Behind a robot's connector plate, two air hoses and a few signal wires need a firm hold, so that a tug on them never reaches the fittings.

- One M4 threaded standoff is free on the plate. Its top is the datum.
- The hose mouths lie 17 mm above the datum and a small wire plug 34 mm above it. Hold the bundle at least 45 mm up, so that both stay free.
- The bundle is 8.4 mm thick and is held by a cable tie.
- A battery holder begins 12 mm to one side of the screw's axis.
- A pull of 50 N may come when the plate is drawn out for service.
- Closed base, some damp.
- 1,200 a year.

An angle bent once from 3 mm stainless sheet does the whole job. The foot takes the M4 screw in a 4.5 mm hole, and the tongue stands up 60 mm beside it.

The tie sits 54.5 mm up, in two notches 5 mm wide and 2 mm deep, so it can't slide along the tongue. That leaves about 20 mm above the wire plug for the leads to straighten.

The bracket is 20 mm wide, which keeps it 2 mm clear of the battery holder. The outer face of the tongue stands 15 mm from the screw, so the screw's head lies clear of the bend.

A 50 N pull gives 50 × 0.0545 = 2.7 N m at the foot. Across the full width that is about 90 MPa, and across the screw hole about 117 MPa, below the yield of 304. Laser-cut edges are tumbled so they don't cut the hoses.

CAD program (OpenSCAD, mm):

```openscad
// Base cable bracket.

$fn = 96;

eps = 0.01;

CLEAR = 4.5;  // clearance hole for an M4 screw

t = 3;
width = 20;
heel = 6;
reach = 15;
height = 60;

NOTCH = 5;
NOTCH_DEPTH = 2;
NOTCH_DROP = 5.5;

function arc(centre, r, first, last, steps = $fn / 4) =
    [for (k = [0 : steps])
        let (angle = first + (last - first) * k / steps)
        centre + r * [cos(angle), sin(angle)]];

module section() {
    // Both fillets of the bend share one centre
    bend = [reach - 2 * t, 2 * t];
    polygon(concat(
        [[-heel, 0]],
        arc(bend, 2 * t, -90, 0),
        [[reach, height], [reach - t, height]],
        arc(bend, t, 0, -90),
        [[-heel, t]]
    ));
}

module notches() {
    for (way = [-1, 1])
        translate([0, way * width / 2 - NOTCH_DEPTH, height - NOTCH_DROP - NOTCH / 2])
            cube([reach + eps, 2 * NOTCH_DEPTH, NOTCH]);
}

module foot_hole() {
    translate([0, 0, -eps])
        cylinder(d = CLEAR, h = t + 2 * eps);
}

difference() {
    rotate([90, 0, 0])
        linear_extrude(height = width, center = true)
            section();
    notches();
    foot_hole();
}
```
